A walking toy grips the floor through small rollers that lock when its foot pushes back. This is the part that touches the floor. The toy has four, so we need 400,000 a year.

Datum: the roller's axis, 7 mm above the floor. The roller's drum is 10 mm long. It is 10.0 mm across at the flange and tapers slightly to its free end. Five round ridges run along it, 1.2 mm across and centred 4.9 mm from the axis. The flange is 11.6 mm across. The sole's underside is 6 mm below the axis, and its window is 15 mm wide and 12.6 mm long.

The whole toy, 4.4 N, may rest on one roller while it is locked. The part must not turn or creep on the drum. Floors are smooth: wood, tile or laminate.

Grip on a smooth floor asks for a soft material, and at 400,000 a year a thermoplastic elastomer suits: it is moulded like the other plastics and needs no curing.

The outside is 14 mm across, so it touches the floor and stands 1 mm below the sole. The bore is 9.8 mm, 0.2 mm smaller than the drum at the flange, so the tyre is stretched on and grips without glue. Five grooves fit over the drum's ridges. They carry the locking force, so it doesn't depend on the stretch alone.

Twenty shallow grooves, 0.45 mm deep, cross the tread. The five inner grooves each lie midway between two of these, which leaves at least 1.2 mm of wall. The section is the same from end to end, 10 mm long to fill the drum. It is gated on one end, and strips off its core.

CAD program (build123d, mm):

```python
"""Tyre."""

import math
from build123d import *

RUN = 0.25
ROLLER_D = 14
TYRE_BORE = 10
TYRE_W = 10
CHEEK_HALF = 8
RATCHET_W = 3.4
SPLINES = 5
SPLINE_D = 1.2


def polar(r, angle, at=(0, 0)):
    return (at[0] + r * math.cos(math.radians(angle)), at[1] + r * math.sin(math.radians(angle)))


SIDE = Plane.YZ
ROLLER_HALF = CHEEK_HALF - RUN
RATCHET_X = ROLLER_HALF - 0.5 - RATCHET_W
SPLINE_PLACES = [polar(TYRE_BORE / 2 - 0.1, (k + 0.5) * 360 / SPLINES) for k in range(SPLINES)]

with BuildPart() as tyre:
    with BuildSketch(SIDE.offset(RATCHET_X - 1)):
        Circle(ROLLER_D / 2)
        with PolarLocations(ROLLER_D / 2 + 0.15, 20, start_angle=9):
            Circle(0.6, mode=Mode.SUBTRACT)
        Circle(TYRE_BORE / 2 - 0.1, mode=Mode.SUBTRACT)
        with Locations(*SPLINE_PLACES):
            Circle(SPLINE_D / 2, mode=Mode.SUBTRACT)
    extrude(amount=-TYRE_W)

result = tyre.part
```
